A mop pad under a floor robot hangs on a spindle that must spin, and rise over carpet, from one motor. This sleeve is the last wheel of the gear train and does both. Heights are in mm above the floor, on the pad's axis.

- Spindle: 10 in diameter, with two opposed round lugs, 3 thick, reaching 7.9 from the axis, 42.3 up while mopping.
- Mopping: counterclockwise from above, 260 rpm, 0.18 N m, 0.45 at peak.
- Lifting: the sleeve runs clockwise while the spindle is held back. The lugs must climb 12 in 120 degrees.
- Driving pinion: 12 teeth, module 0.8, 20 degrees, shifted out 0.3, axis 21.6 away, from 34.05 to 37.95. Under it, on the same gear, a wheel 26.7 in diameter turns from 30.65 to 34.05 and comes within 8.25 of the sleeve's axis.
- Lower ball bearing: bore 15, from 24.5 to 29.5.
- A separate cap, 16.3 inside, is welded on the sleeve's end at 57 and closes the lugs' path from above.
- The case leaves a radius of 10.7 above 38.1.

Greased; 200,000 a year.

The centre distance fixes the wheel: 21.6 × 2 / 0.8 - 12 = 42 teeth, shifted in 0.3 to match the pinion. I mould wheel, tube and ramps in one piece of acetal, which slides well on the steel lugs.

The two slots have floors that rise 12 in 120 degrees and are open at the top. Closed slots would need slides in the mould. Open ones come off a core in a straight pull, and the cap supplies their roofs.

Between the slots stand two columns, each 23 degrees wide. While mopping, the lugs bear on them at the foot of the slots with 450 N mm / (2 × 5.4 mm) = 42 N each at peak. The high end of the other slot's floor backs each column there, so it can't bend away, and the cap ties its free end.

The bearing's seat is 14.84 with six crush ribs to 15.09, which take up the moulding's scatter. The bore clears the spindle by 0.1 at its lower end and 0.3 at the wheel.

CAD program (CadQuery, mm):

```python
"""Left lift sleeve."""

from math import acos, cos, degrees, hypot, pi, radians, sin, tan
import cadquery as cq

WALL = 2
THIN_FILLET = 0.8
RIB_R, RIB_GRIP, RIB_ROOM = 0.6, 0.09, 0.08  # crush ribs: radius, interference on the diameter, and the gap between them
FLOOR_LOW = 24.5
COARSE = 0.8
SHIFT = 0.3
BACKLASH = 0.18
FACE = 3.4
END_PLAY = 0.15
CASE_FLOOR = 2
CASE_FILLET = 0.6
WHEEL = 42
PAD_LIFT = 10.5
PAD_FLOAT = 1.5
STROKE = PAD_LIFT + PAD_FLOAT
DRIVE_TOP = 40.1
SPINDLE_R = 5
LUG_R = 1.5
LUG_Z = 42.3
LIFT_TURN = 120
LUG_ROOM = 17
SLEEVE_TOP = 57


def toward(length, angle):
    """The point that lies length from the origin, at angle degrees from +X."""
    return (length * cos(radians(angle)), length * sin(radians(angle)))


def spun(*profile):
    """A body of revolution about the Z axis, from its (r, z) corners."""
    return cq.Workplane("XZ").polyline(profile).close().revolve(360, (0, 0), (0, 1))


def teeth(plane, count, module, shift):
    """A spur gear's outline, 20 degrees, with a tooth on +X."""
    pitch = module * count / 2
    base, tip, root = pitch * cos(radians(20)), pitch + module * (1 + shift), pitch - module * (1.25 - shift)
    involute = lambda r: tan(acos(base / r)) - acos(base / r)
    thick = module * (pi / 2 + 2 * shift * tan(radians(20)) - BACKLASH / 2)
    half = lambda r: degrees(thick / (2 * pitch) + involute(pitch) - involute(max(r, base)))
    middle = (max(root, base) + tip) / 2
    wire = plane.moveTo(*toward(root, -half(root)))
    for k in range(count):
        a = k * 360 / count
        if k:
            wire = wire.lineTo(*toward(root, a - half(root)))
        wire = (
            wire.threePointArc(toward(middle, a - half(middle)), toward(tip, a - half(tip)))
            .lineTo(*toward(tip, a + half(tip)))
            .threePointArc(toward(middle, a + half(middle)), toward(root, a + half(root)))
        )
    return wire.close()


def over_ramp():
    """What lies over the floor of a helical slot in which a spindle's lug climbs."""
    lead, turn = STROKE * 360 / LIFT_TURN, LIFT_TURN + 2 * LUG_ROOM + 10
    foot = LUG_Z - (LUG_R * hypot(1, lead / (2 * pi * (SPINDLE_R + 0.3))) + 0.06) - lead * (LUG_ROOM + 5) / 360
    edges = [
        cq.Wire.makeHelix(lead, lead * turn / 360, r, cq.Vector(0, 0, foot)).Edges()[0]
        for r in (4.5, 9.2)
    ]
    ramp = cq.Solid.extrudeLinear(cq.Face.makeRuledSurface(*edges), cq.Vector(0, 0, 25))

    # the slot's ends lean in toward the bottom
    start, end = -LUG_ROOM - 3, LIFT_TURN + LUG_ROOM
    wedge = (
        cq.Workplane("XY", origin=(0, 0, SLEEVE_TOP + 0.5))
        .polyline([(0, 0)] + [toward(20, a) for a in (start, (start + end) / 2, end)])
        .close()
        .extrude(36 - (SLEEVE_TOP + 0.5), taper=0.8)
    )
    return cq.Workplane(obj=ramp).rotate((0, 0, 0), (0, 0, 1), -LUG_ROOM - 5).intersect(wedge)


top = DRIVE_TOP - CASE_FLOOR - END_PLAY

# sleeve with its two helical slots
slot = over_ramp()
sleeve = (
    spun((5.3, top), (8.4, top), (8.1, SLEEVE_TOP), (5.55, SLEEVE_TOP))
    .cut(slot)
    .cut(slot.rotate((0, 0, 0), (0, 0, 1), 180))
)

# gear, with a pocket in its upper face
gear = teeth(cq.Workplane("XY", origin=(0, 0, top - FACE)), WHEEL, COARSE, -SHIFT).extrude(FACE)
tip_radius = COARSE * (WHEEL / 2 + 1 - SHIFT)
pocket = (
    cq.Workplane("XY", origin=(0, 0, top))
    .circle(tip_radius - 4)
    .circle(8.4)
    .extrude(-1.2)
    .faces("<Z")
    .edges()
    .fillet(THIN_FILLET)
)

# bearing seat, with a fillet under the gear
seat = (
    spun(
        (0, FLOOR_LOW),
        (7.2, FLOOR_LOW),
        (7.5 - RIB_ROOM, FLOOR_LOW + 0.5),
        (7.5 - RIB_ROOM, FLOOR_LOW + 5),
        (7.9, FLOOR_LOW + 5),
        (7.96, top - FACE),
        (9, top - FACE),
        (9, top - WALL),
        (0, top - WALL),
    )
    .edges(cq.selectors.RadiusNthSelector(3))
    .fillet(CASE_FILLET)
)
ribs = (
    cq.Workplane("XY", origin=(0, 0, FLOOR_LOW + 0.8))
    .polarArray((15 + RIB_GRIP) / 2 - RIB_R, 15, 360, 6)
    .circle(RIB_R)
    .extrude(4.2)
)  # bearing 6802

bore = spun((0, FLOOR_LOW), (5.1, FLOOR_LOW), (5.3, top), (0, top))

result = sleeve.union(gear).cut(pocket).union(seat).union(ribs).cut(bore)
```
